- Fixed half of a cart wheel's suspension: it bolts to the frame and carries the guide rails and spring brackets.
- Datum: wheel axle, x across the plate, y up.
- Frame side: M16 threads at (±78, 215), (±110, 215), (±194, −100), (±226, −100); 10 mm dowels at (±142, 215).
- Two rails, 28 mm wide, upright at x = ±145, must be parallel. Their M8 screws are at y = −105, −25, 55 and 135.
- Three brackets: M12 screws at x = ±32, ±194 and ±258, each at y = 195 and 230.
- A round drive housing, 220 mm across, passes through on the axle's line and can rise 30 mm.
- Wheel load: 18 kN upward, up to 299 mm outboard of the plate's outer face; 28 kN in shocks. Side push at the floor, y = −225: up to 4 kN.
- It enters through an opening 560 mm wide that reaches y = 255.
- 96 a year.

The rails' parallelism governs, so both seats are milled in one clamping: 28.1 mm wide and 1 mm deep, with a shoulder on each side. Small holes let the plate be screwed flat to the mill's table with nothing in the cutter's way.

The blank is laser cut from S355, 552 × 375 mm, which passes the opening with 4 mm at each side and 5 mm above. A notch 228 mm wide, open below and round at the top, clears the drive housing by 4 mm, even at its full 30 mm rise.

At 20 mm thick, the plate gives the M12 screws up to 20 mm of thread and the M8 screws 19 mm under the rails. The wheel tries to pull the plate's foot off the frame with (18 × 0.319 + 4 × 0.44) / 0.315 = 24 kN, or 34 kN in shocks, shared by four M16 screws. Dowel holes only at the top fix its position without fighting the lower pads.

CAD program (CadQuery, mm):

```python
"""Rail plate."""

import cadquery as cq

PAD_PITCH = 32
HEADROOM = 30  # for buffers squeezed flat
UPPER_PADS, LOWER_PADS = [(-110, 215), (110, 215)], [(-194, -100), (194, -100)]
PADS = UPPER_PADS + LOWER_PADS
RAIL_PLATE_HALF, RAIL_PLATE_Y, RAIL_PLATE_T, RAIL_NOTCH_R, RAIL_SEAT = 276, (-125, 250), 20, 114, 1
RAIL_X = 145
RAIL_Y = 15
RAIL_L = 280
RAIL_W = 28
RAIL_PITCH = 80
RAIL_SEAT_W = RAIL_W + 0.1
SLIDE_H = 234
EAR_Y = (-83, -35)
SPRING_X = 226
SPRING_FITTED = 173
SEAT_T = 6
BRACKET_HOLES = [(s * 32, y) for s in (-1, 1) for y in (45, 80)]
BRACKET_Y = EAR_Y[1] + 2 * SEAT_T + SPRING_FITTED
CLEAR = {3: 3.4, 4: 4.5, 5: 5.5, 6: 6.6, 8: 9, 10: 11, 12: 13.5, 14: 15.5, 16: 17.5}
DOWEL_SLIP = 10.1


def both(places):
    """Places and their mirror images across x = 0."""
    return [(s * x, y) for s in (-1, 1) for x, y in places]


PAD_TAPS, PAD_DOWEL = [(-PAD_PITCH, 0), (0, 0)], (PAD_PITCH, 0)
RAIL_HOLES = [RAIL_PITCH * (k - 1.5) for k in range(4)]
RAIL_TAPS = both([(RAIL_X, RAIL_Y + y) for y in RAIL_HOLES])
BRACKET_TAPS = [(u + x, BRACKET_Y + y) for u in (-SPRING_X, SPRING_X, 0) for x, y in BRACKET_HOLES]  # over the two springs, and for the damper
PAD_WAYS = (-1, 1, 1, -1)  # the upper pads have their dowel holes outward, the lower ones inward
MODULE_SCREWS = [(x + s * u, y) for (x, y), s in zip(PADS, PAD_WAYS) for u, v in PAD_TAPS]
MODULE_DOWELS = [(x + s * PAD_DOWEL[0], y) for (x, y), s in zip(UPPER_PADS, PAD_WAYS)]
FIXTURE_HOLES = both([(240, 0), (240, 100), (190, 0), (190, 100), (50, 180)])

plate = (
    cq.Workplane("XY")
    .moveTo(0, sum(RAIL_PLATE_Y) / 2)
    .rect(2 * RAIL_PLATE_HALF, RAIL_PLATE_Y[1] - RAIL_PLATE_Y[0])
    .extrude(RAIL_PLATE_T)
    .edges("|Z")
    .fillet(5)
)

# the reducer rises and falls here
notch = (
    cq.Workplane("XY")
    .moveTo(0, HEADROOM - SLIDE_H / 2)
    .slot2D(SLIDE_H + 2 * RAIL_NOTCH_R, 2 * RAIL_NOTCH_R, 90)
    .extrude(RAIL_PLATE_T)
)

# the rails' seats, with a shoulder each side
seats = (
    cq.Workplane("XY", origin=(0, 0, RAIL_PLATE_T - RAIL_SEAT))
    .pushPoints([(s * RAIL_X, 0) for s in (-1, 1)])
    .rect(RAIL_SEAT_W, 4 * RAIL_L)
    .extrude(RAIL_SEAT)
)
plate = plate.cut(notch).cut(seats)

for places, d in ((RAIL_TAPS, 8), (BRACKET_TAPS, 12), (MODULE_SCREWS, CLEAR[16]), (MODULE_DOWELS, DOWEL_SLIP), (FIXTURE_HOLES, CLEAR[5])):
    plate = plate.cut(cq.Workplane("XY").pushPoints(places).circle(d / 2).extrude(RAIL_PLATE_T))

result = plate
```
